- This is the rear skin of a mobile robot's base and column. It also carries the two charging contacts.
- All positions in mm from the floor at the robot's centre: x sideways, y rearward, z up.
- Front skin: meets it on a plane that leans forward 7° through y 45, z 200. Its screw bosses, 7.7 across for 3.5 mm screws, end at x ±58, at y 7, z 360 and y −20, z 530. A rebate 3 mm deep leaves the outer half of its wall at the seam. On both sides, at z 250, 310, 440 and 520, it has fingers that stand 0.2 mm inside this skin's lip.
- Chassis rear flange: face at y 200, M4 nuts at x ±80, z 94.
- Charging contacts: 16 mm discs with M4 stems at x ±30, z 80, seated at y 226.5 and square to y. They need 4 mm of wall.
- Rails 15 × 25 at x ±78, on the same leaning line. A 4 mm cable runs up behind each. A plate across their fronts has 16 mm holes at x ±58, z 360, which the lower column wells pass through.
- Lidar window 128 wide, up to z 320.
- Base insert: 128 wide, lies under that window at z 191, back to y 84, and covers the hatch in the base's top.
- Side rings: carry the base on outward from x ±122, with a gap of 0.4 mm, and cover this skin's lips, which run on to x ±130.
- Shoulder's back cover: closes behind the column from about z 570 up, 0.4 mm off it. The column ends at z 590.
- Indoor use, trolley knocks, daily wiping.
- 2,000 a year.

The skin has to close a long seam neatly and give the contacts a firm, square seat. It is injection moulded in PC-ABS and painted, with walls of 2.5 mm in the base and 3 mm in the column. The mould opens rearward.

All six screws sit in sunk wells that open to the rear, so this skin comes off from behind, once the side rings and the shoulder's back cover are off. Each head bears on 1.8 mm of plastic. At the column, a cup 2.5 mm deep on each well's end takes the front skin's boss and lines up the halves before the screw bites.

Along the column a lip 2.8 mm long slides into the front skin's rebate, so a knock can't push the front skin's edge in past this one. The front skin's fingers, just inside the lip, stop the reverse.

The tail is curved, so each contact gets a flat 20 mm pad with 4 mm of wall and a 4.5 mm hole. Ribs end 0.2 mm behind the rails.

CAD program (build123d, mm):

```python
"""Body rear."""

import math
from functools import cache
from build123d import *

X, Y, Z = Vector(1, 0, 0), Vector(0, 1, 0), Vector(0, 0, 1)
SIDES = (1, -1)
FAR = 1200
WALL = 2.5
SEAM = 0.4  # gap to the side rings; to the front skin it is half
LIP, LIP_GAP, STEP = 1.7, 0.2, 3.7  # the lip that lies under the next shell, and its overlap with its own wall
DRAFT = math.tan(math.radians(1))
CORE_DRAFT = math.tan(math.radians(0.7))
WELL_D, WELL_WALL = 8.6, 1.8  # sunk seat of a screw head
CLEAR = {2: 2.4, 2.5: 2.9, 2.9: 3.4, 3: 3.4, 3.5: 4, 4: 4.5, 5: 5.5}
BASE = [(0, 20), (-100, 24), (-160, 40), (-195, 62), (-217, 90), (-224, 118), (-213, 145), (-185, 164), (-146, 176), (-70, 187), (46, 194),
        (120, 185), (175, 155), (212, 114), (226, 80), (216, 52), (180, 32), (100, 21)]
BASE_SEAM = 122
BASE_LIP = 130
BASE_EDGE = 153
BASE_CROWN = (0, 70), 0.055, 0.12  # about this point, in length and in height
SKIRT_Z = 46
GATE_PAD = 3.2  # the left lip is this thick where the melt enters, beside the column's foot
TAIL_SCREW = (80, 94)
CONTACT_AT, CONTACT_Y = (30, 80), 226.5  # x, z
MOUND = [(157, 106, -187, 60), (173, 85, -165, 43), (182, 69, -150, 27)]  # z, half width, front, corner
LEDGE_AT, LEDGE_RISE = (-148, 181), 3  # the insert's seat: y, z and degrees
INSERT_W = 128
INSERT_Y = (-146, 84)
INSERT_R = 22
HATCH_HALF = INSERT_W / 2 - 6.2
HATCH_Y = (INSERT_Y[0] + 3, INSERT_Y[1] - 6)
WINDOW_TOP = 320
WINDOW_R = 25
LEAN, SPINE_AT = 7, (45, 200)  # the column's middle line: degrees forward, through y, z
COLUMN = [(215, 91, 15, 71, 12), (300, 92, 0, 62, 12), (400, 93.5, -17, 53, 12), (500, 95, -33, 50, 12), (590, 96, -44, 56, 12)]
FOOT = [(176, 131, -23, 92, 36), (184, 112, -4, 83, 26), (190, 101, 7, 77, 19), (198, 94.5, 13, 73.5, 14), (207, 91.7, 14.7, 71.7, 12.5), COLUMN[0]]
COLUMN_BOW, COLUMN_WALL = 800, 3
COLUMN_SCREWS, SPIGOT = [(s * 58, y, z) for y, z in ((7, 360), (-20, 530)) for s in SIDES], 2.5  # each front boss enters a cup on the rear shell's well
RIB_X, RIB_Z, RIB = 74, (500, 530), 1.5
LAP, LAP_SHARE, LAP_SPAN = 2.8, (0.5, 0.55), (112, 170)  # the rear shell's lip: length; share of the wall outside the rebate and the lip; out to x, down to z
PIVOT = Vector(0, 18, 876)
DECK_Y = (-192, 200)
RAIL = (15, 25, 1.5)


def spine(z):
    """The y of the column's middle line at height z."""
    return SPINE_AT[0] - (z - SPINE_AT[1]) * math.tan(math.radians(LEAN))


def block(x=(-FAR, FAR), y=(-FAR, FAR), z=(-FAR, FAR)):
    return Solid.make_box(*(abs(b - a) for a, b in (x, y, z)), Plane((min(x), min(y), min(z))))


def across(points, half=FAR):
    """A side outline (y, z), drawn out along x."""
    return Solid.extrude(Face(Wire.make_polygon([(-half, *p) for p in points])), X * 2 * half)


def peg(at, way, d, length, taper=0.0):
    plane = Plane(origin=at, z_dir=way)
    return Solid.make_cone(d / 2, d / 2 + taper * length, length, plane) if taper else Solid.make_cylinder(d / 2, length, plane)


def rounded(plane, width, low, high, r):
    """A rounded rectangle, centred in x and from low to high in y of the plane."""
    wire = Wire.make_rect(width, high - low, Plane((0, (low + high) / 2, 0)))
    return plane * Face(wire).fillet_2d(r, wire.vertices()).outer_wire()


def tapered(plane, width, low, high, r, length, taper=0.0):
    """The same outline drawn out from the plane; it grows by taper a side."""
    g = taper * abs(length)
    return Solid.make_loft([rounded(plane, width, low, high, r), rounded(plane.offset(length), width + 2 * g, low - g, high + g, max(r + g, 0.5))], ruled=True)


def well(at, way, t=0.0, length=110):
    """A sunk screw seat that bears at a point and opens along way: its outside, or that moved in by t."""
    return peg(Vector(at) + way * t, way, WELL_D + 2 * (WELL_WALL - t), length + t, CORE_DRAFT)


def screw_hole(at, way, screw, length=4):
    return peg(Vector(at) - way, way, CLEAR[screw], length + 1)


def faired(points, count=56):
    """Even steps along the smooth closed curve through the points."""
    curve = Edge.make_spline([Vector(p) for p in points], periodic=True)
    return [tuple(curve @ (k / count))[:2] for k in range(count)]


def inset(points, t):
    """A closed, clockwise outline, moved in by t."""
    out = []
    for a, p, b in zip(points[-1:] + points[:-1], points, points[1:] + points[:1]):
        way = ((Vector(p) - Vector(a)).normalized() + (Vector(b) - Vector(p)).normalized()).normalized()
        out.append((p[0] + t * way.Y, p[1] - t * way.X))
    return out


def shrunk(points, about, in_y, in_z):
    return [(about[0] + (y - about[0]) * in_y, about[1] + (z - about[1]) * in_z) for y, z in points]


def ring(x, points, lean=0.0):
    """The closed curve through a side outline, at x; lean, which would turn its plane, stays 0 on this part."""
    return Wire([Edge.make_spline([Vector(x + lean * (y - PIVOT.Y), y, z) for y, z in points], periodic=True, parameters=list(range(len(points) + 1)))])


def crowned(outline, crown, f, t=0.0):
    """The side outline at the share f of the half width, moved in by t."""
    return inset(shrunk(faired(outline), crown[0], 1 - crown[1] * f * f, 1 - crown[2] * f * f), t)


def plan(z, half, front, back, r, bow, mid, lean=math.radians(2)):
    """A level section: bowed front and back, round corners, and sides that lean in from the parting at mid."""
    edges = []
    for y, s in ((front, 1), (back, -1)):
        cx = half - r
        for _ in range(4):
            cy = abs(y - mid) - bow + math.sqrt((bow - r) ** 2 - cx * cx)
            cx = half - cy * math.tan(lean) - r / math.cos(lean)
        top = math.acos(cx / (bow - r))
        side = [(half, 0), *((cx + r * math.cos(a), cy + r * math.sin(a)) for a in (lean, (lean + top) / 2, top))]
        p = [Vector(-s * u, mid - s * v, z) for u, v in (*side, (0, abs(y - mid)), *((-u, v) for u, v in side[::-1]))]
        edges += [Edge.make_line(*p[:2]), *(Edge.make_three_point_arc(*p[k:k + 3]) for k in (1, 3, 5)), Edge.make_line(*p[7:])]
    return Wire(edges)


@cache
def base_form(t=0.0):
    return Solid.make_loft([ring(f * BASE_EDGE, crowned(BASE, BASE_CROWN, f, t)) for f in (-1.05, -0.5, 0, 0.5, 1.05)])


def band(half):
    return block(x=(-half, half))


def drafted_band(half):
    """What lies within half of the middle at the body's parting, and a little less toward nose and tail."""
    edge = [(half - CORE_DRAFT * abs(y), SPINE_AT[0] + y) for y in (-300, 0, 300)]
    return Solid.extrude(Face(Wire.make_polygon([*edge, *((-x, y) for x, y in edge[::-1])])), Z * 300)


@cache
def with_lips(form, seam, lip, depth, band=band):
    """The middle of a form, stepped down to a lip at each seam. depth: 0 is its outside, 1 the room within."""
    half, end = seam - SEAM / 2 - depth * STEP, lip + depth * 12
    return (form(depth * WALL) & band(half)) + (form(WALL + LIP_GAP + depth * LIP) & band(end))


def column_section(row, t, slope=0.0):
    z, half, front, back, r = row
    side, drop = t * math.cos(slope), t * math.sin(slope)
    return plan(z - drop, half - side, front + side, back - side, r - side, COLUMN_BOW, spine(z - drop))


@cache
def column_form(t=0.0):
    top = COLUMN[-1]
    return Solid.make_loft([column_section(row, t) for row in (*COLUMN[:-1], (top[0] + 4 * abs(t), *top[1:]))])


@cache
def body_form(depth):
    """Base, mound, foot and column as one body."""
    t, thick = depth * WALL, depth * COLUMN_WALL
    slopes = [math.atan2(a[1] - b[1], b[0] - a[0]) for a, b in zip(FOOT[:1] + FOOT[:-2], FOOT[1:])] + [0]
    foot = Solid.make_loft([column_section(row, thick, slope) for row, slope in zip(FOOT, slopes)]) & drafted_band(BASE_SEAM - 6 - t)
    mound = Solid.make_loft([plan(z - 1.2 * t, half - t / 2, front + t / 2, 34 - t, r, 900, -40, 0.01) for z, half, front, r in MOUND])
    return with_lips(base_form, BASE_SEAM, BASE_LIP, depth, drafted_band) + mound.rotate(Axis((0, *LEDGE_AT), X), LEDGE_RISE) + foot + column_form(thick)


def ledge(y):
    """Height of the insert's seat: it rises to the parting, and by its draft behind it."""
    rise = math.tan(math.radians(LEDGE_RISE))
    return LEDGE_AT[1] + rise * (min(y, SPINE_AT[0]) - LEDGE_AT[0]) + CORE_DRAFT * max(y - SPINE_AT[0], 0)


def above_ledge(gap=0.0):
    return across([*((y, ledge(y) + gap) for y in (-240, SPINE_AT[0], 140)), (140, 400), (-240, 400)])


def arch(t=0.0):
    """The lidar window, drawn along y with its draft."""
    return tapered(Plane.XZ.offset(-100), INSERT_W + SEAM - 2 * t, 100, WINDOW_TOP - t, WINDOW_R - t, 330, CORE_DRAFT)


def hatch(grow=0.0):
    """The opening under the insert."""
    return tapered(Plane.XY.offset(150), INSERT_W - 12 + 2 * grow, HATCH_Y[0] - grow, HATCH_Y[1] + grow, INSERT_R - 6 + grow, 52) & drafted_band(HATCH_HALF + grow)


def under_skirt(lift=0.0):
    """What lies below the body's lower edge, which rises toward each end for draft."""
    return across([(-260, -50), (-260, SKIRT_Z + 3 + lift), (SPINE_AT[0], SKIRT_Z - 5 + lift), (260, SKIRT_Z + 2 + lift), (260, -50)])


def behind(gap):
    """All that lies behind the parting of the body."""
    return across([(spine(0) + gap, 0), (spine(700) + gap, 700), (400, 700), (400, 0)])


def rail_ribs(side):
    """Ribs that hold a body half against the rails."""
    face = [(spine(z) + side * (RAIL[1] / 2 / math.cos(math.radians(LEAN)) + LIP_GAP), z) for z in RIB_Z]
    ribs = []
    for s in SIDES:
        tip = Wire.make_polygon([(s * RIB_X + k * RIB / 2, *face[i]) for k, i in ((-1, 0), (1, 0), (1, 1), (-1, 1))])
        root = Wire.make_polygon([(s * RIB_X + k * (RIB / 2 + 0.4), face[i][0] + side * 45, face[i][1] + (2 * i - 1) * 6) for k, i in ((-1, 0), (1, 0), (1, 1), (-1, 1))])
        ribs.append(Solid.make_loft([tip, root], ruled=True))
    return ribs


def lap(share, length):
    """What lies within that share of the wall, from the rear shell's edge forward by length."""
    half, low = LAP_SPAN
    grow = length - LAP
    return body_form(share) & ((block(x=(-half - grow, half + grow), z=(low, COLUMN[-1][0] + grow)) & behind(-length)) - behind(SEAM / 4))


def lip_top(x):
    """Height of the body's lip at the parting."""
    return max(point.Z for face in base_form(WALL + LIP_GAP).faces() for point, _ in face.find_intersection_points(Axis((x, SPINE_AT[0], 0), Z)))


def gate_pad(side):
    """Leads the melt from the gate through the thin lip into the wall; it runs out as the lip falls away."""
    outline = [(BASE_LIP + 1, GATE_PAD), (BASE_SEAM, GATE_PAD), (BASE_SEAM - STEP + 0.8, LIP - 0.4), (BASE_SEAM - STEP + 0.8, 0), (BASE_LIP + 1, 0)]
    section = Wire.make_polygon([(x, SPINE_AT[0] - side * 5, lip_top(x) - below) for x, below in outline])
    return Solid.extrude(Face(section), Vector(0, side, -CORE_DRAFT) * 130)


def body_half(side):
    """The front (-1) or rear (1) shell of base and column, before its own features."""
    keep = behind(SEAM / 4) if side > 0 else block() - behind(-SEAM / 4)
    outer = (body_form(0) & keep) - under_skirt()
    return outer, body_form(1) - gate_pad(side), [arch() & above_ledge(), hatch()]


def rear_wells(t):
    return [well(at, Y, t) for at in (*COLUMN_SCREWS, *((s * TAIL_SCREW[0], DECK_Y[1], TAIL_SCREW[1]) for s in SIDES))]


outer, room, windows = body_half(1)
contacts = [Vector(s * CONTACT_AT[0], CONTACT_Y, CONTACT_AT[1]) for s in SIDES]
parting = Face.make_rect(FAR, FAR, Plane((0, spine(400) + SEAM / 4, 400), X, Y.rotate(Axis.X, LEAN)))
with BuildPart() as shell:
    add(outer)
    add([peg(at, -Y, 20, 4, 0.3) for at in contacts])  # pads for the charging contacts
    add([peg(at, Y, WELL_D + 2 * WELL_WALL, spine(at[2]) - at[1] + 2, CORE_DRAFT) for at in COLUMN_SCREWS])
    add(room.cut(*rail_ribs(1), *rear_wells(0), *(peg(at - Y * 4, Y, 11, 3.5, 0.3) for at in contacts)), mode=Mode.SUBTRACT)
    add(lap(LAP_SHARE[1], LAP) - [Solid.extrude(face, -Y * 2 * LAP) for face in (body_form(1) & parting).faces()])
    add([peg(at, -Y, WELL_D + 3, SPIGOT, -DRAFT) - peg(at, -Y, 2.2 * 3.5 + LIP_GAP, SPIGOT, 0.1) for at in COLUMN_SCREWS])
    add([*windows, *rear_wells(WELL_WALL)], mode=Mode.SUBTRACT)
    add([screw_hole(at, Y, 3.5) for at in COLUMN_SCREWS] + [screw_hole((s * TAIL_SCREW[0], DECK_Y[1], TAIL_SCREW[1]), Y, 4) for s in SIDES], mode=Mode.SUBTRACT)
    add([screw_hole(at, -Y, 4, 6) for at in contacts], mode=Mode.SUBTRACT)

result = shell.part
```
